Design the lift-out tank of a disinfecting robot, 200 a year: it holds 16 litres of weak hypochlorous acid and stands on a flat ring, 225 mm across, with a 63 mm mast through its middle that rises from a socket 78 mm across and 40 mm high. With that ring as datum and the front at −y, an outlet needs a 20 mm hole in the underside at y = −130, a filler a 50 mm hole in the top at y = 110, and a conical peg at y = 80, 24 mm wide at its foot, 12 at its top and 28 high, must let the tank seat one way round only. A level sensor with 8 mm of reach looks up at x = −130 from 0.5 mm below; a cable runs 161 mm from the axis, and the deck, less the filler and its cap, leaves 253 mm of height.

A closed ring with a hole through it, 200 times a year, suits rotational moulding in HDPE: the tool is cheap, there is no seam to leak, and outlet and filler can be welded on. The mould parts at the girth, so both the outside and the passage taper by 2.5 mm toward top and bottom.

The outside radius is 158 mm at the girth, 3 mm clear of the cable, and the height is 250 mm. The passage has a radius of 39 mm there and 41.5 mm at the ends, which clears the socket. With 4 mm walls that holds 16.2 litres to the brim, so a full load leaves only about 3 mm of air.

A hollow in the floor follows the peg with 1.5 mm of play. Turned the wrong way, the tank stands on the peg and cannot seat. The sensor sees through the 4 mm floor, well within its reach. Both holes are drilled after moulding.

The model, in build123d:

```python
"""Tank, at its place in the robot: z = 0 is the ground under the wheels, and the flat ring lies at z = 494."""

import functools
import math
from build123d import *

ALU_T = 6
TANK_PLATE_Z = 480
WAIST_Z = TANK_PLATE_Z + ALU_T
TANK_Z = WAIST_Z + 8  # the flat ring on which the tank stands
PEG_AT, PEG_FOOT_D, PEG_TOP_D, PEG_H, PEG_SHANK, PEG_PLAY = (0, 80), 24, 12, 28, (12, 8), 1.5
PEG = [(0, -PEG_SHANK[1]), (PEG_SHANK[0] / 2 - 0.05, -PEG_SHANK[1], -0.5), (PEG_SHANK[0] / 2 - 0.05, 0), (PEG_FOOT_D / 2, 0), (PEG_TOP_D / 2, PEG_H, 3), (0, PEG_H)]
FEED_AT = (0, -130)
OUTLET_HOLE = 20
TANK_WALL, TANK_R, TANK_H, TANK_DRAFT, PASSAGE_R = 4, 158, 250, 2.5, 39
TANK_TOP, TANK_MID = TANK_Z + TANK_H, TANK_Z + TANK_H / 2
TANK = [(PASSAGE_R, TANK_MID), (PASSAGE_R + TANK_DRAFT, TANK_Z, 8), (TANK_R - TANK_DRAFT, TANK_Z, 10), (TANK_R, TANK_MID),
        (TANK_R - TANK_DRAFT, TANK_TOP, 10), (PASSAGE_R + TANK_DRAFT, TANK_TOP, 8)]
NECK_Y = 110
NECK_HOLE = 50


def stretches(corners, close=True):
    """The straights (a, b) and arcs (a, middle, b) along corners."""
    spots, legs = [Vector(c[0], c[1]) for c in corners], []
    for k, here in enumerate(spots):
        size = corners[k][2] if len(corners[k]) > 2 and (close or 0 < k < len(spots) - 1) else 0
        if not size:
            legs.append((here,))
            continue
        back, on = (spots[k - 1] - here).normalized(), (spots[(k + 1) % len(spots)] - here).normalized()
        half = math.acos(back.dot(on)) / 2
        if size < 0:
            legs.append((here - back * size, here - on * size))
        else:
            middle = here + (back + on).normalized() * (size / math.sin(half) - size)
            legs.append((here + back * size / math.tan(half), middle, here + on * size / math.tan(half)))
    out = []
    for leg, following in zip(legs, legs[1:] + [legs[0] if close else None]):
        if len(leg) > 1:
            out.append(leg)
        if following and (following[0] - leg[-1]).length > 1e-6:
            out.append((leg[-1], following[0]))
    return out


def section(corners, plane=Plane.XZ):
    """The closed sketch through corners."""
    with BuildSketch(plane) as sketch:
        with BuildLine():
            for leg in stretches(corners):
                Line(*leg) if len(leg) == 2 else ThreePointArc(*leg)
        make_face()
    return sketch.sketch


def inset(corners, by, close=False):
    """The same outline, moved to its left."""
    spots, out = [Vector(c[0], c[1]) for c in corners], []
    for k, here in enumerate(spots):
        come, go = (here - spots[k - 1]).normalized(), (spots[(k + 1) % len(spots)] - here).normalized()
        if not close:
            come, go = go if k == 0 else come, come if k == len(spots) - 1 else go
        moved = here + Vector(-come.Y - go.Y, come.X + go.X) * (by / (1 + come.dot(go)))
        radius = [corners[k][2] - by * math.copysign(1, come.cross(go).Z)] if len(corners[k]) > 2 else []
        out.append((moved.X, moved.Y, *radius))
    return out


def run_to(corners, first=None, last=None):
    """The outline with its end straights run on, or cut back, to the given heights."""
    def reach(end, near, z):
        return end if z is None else (end[0] + (near[0] - end[0]) * (z - end[1]) / (near[1] - end[1]), z)
    return [reach(corners[0], corners[1], first), *corners[1:-1], reach(corners[-1], corners[-2], last)]


def to_axis(corners):
    """The outline closed along the axis."""
    return [*([(0, corners[0][1])] if corners[0][0] > 1e-6 else []), *corners, *([(0, corners[-1][1])] if corners[-1][0] > 1e-6 else [])]


@functools.cache
def tank_body(wall=0):
    """The tank's outside, or with a wall its room."""
    with BuildPart() as tank:
        revolve(section(inset(TANK, wall, close=True)), Axis.Z)
        with BuildPart(mode=Mode.PRIVATE) as room:
            revolve(section(to_axis(run_to(inset(PEG[3:], -PEG_PLAY - wall), 0))), Axis.Z)
        with Locations((*PEG_AT, TANK_Z)):
            add(room.part, mode=Mode.SUBTRACT)
    return tank.part


with BuildPart() as tank:
    add(tank_body())
    add(tank_body(TANK_WALL), mode=Mode.SUBTRACT)
    with Locations((0, NECK_Y, TANK_TOP)):
        Cylinder(NECK_HOLE / 2, 3 * TANK_WALL, mode=Mode.SUBTRACT)
    with Locations((*FEED_AT, TANK_Z)):
        Cylinder(OUTLET_HOLE / 2, 3 * TANK_WALL, mode=Mode.SUBTRACT)

result = tank.part
```
